This is the side wall of a welded carriage that carries a robot along a track. It stands on the carriage's foot plate and holds up the edge of the deck, whose underside is 177.4 mm above the foot. At both ends it meets cross plates 15 mm thick, whose outer faces are 1300 mm apart. Two inner bulkheads, 50 mm thick, butt against its inside 474 mm to each side of the middle. On one of the two walls, a 15 mm arm for the cable chain is welded outside at the upper edge. When the carriage runs into its end buffers, each wall passes about 33 kN lengthwise from deck to foot. The yearly need is 300.

The neighbours set the outline: 1300 less two cross plates of 15 gives 1270 mm, and the height is the full 177.4 mm between foot and deck. What remains to choose is the plate.

I use 20 mm S235, laser-cut, since it welds readily to the rest of the carriage. In a buffer stop the mean shear is 33,000 / (1270 × 20) = 1.3 MPa, so strength doesn't set the thickness. With a height of only nine times its thickness the wall is stiff sideways, and it gives the bulkheads and the chain's arm a solid face to be welded to.

There are no holes. Everything that meets the wall is welded to it, and a plain rectangle can go in either way round and on either side.

The part in OpenSCAD (millimetres):

```openscad
// Carriage cheek.

$fn = 96;

SEAT_Z = 140;
BED_T = 3;
RAIL_Z = SEAT_Z + BED_T;
BLOCK_TOP = RAIL_Z + 60;
CARRIAGE_L = 1300;
DECK_TOP = 445;
DECK_T = 25;
FOOT_T = 40;
CHEEK_T = 20;
APRON_T = 15;
BLOCK_SEAT = 0.4;  // the blocks' seats are ground to one plane after welding and straightening
FOOT_Z = BLOCK_TOP - BLOCK_SEAT;
FOOT_TOP = FOOT_Z + FOOT_T;

translate([APRON_T - CARRIAGE_L / 2, 0, 0])
    cube([CARRIAGE_L - 2 * APRON_T, DECK_TOP - DECK_T - FOOT_TOP, CHEEK_T]);
```
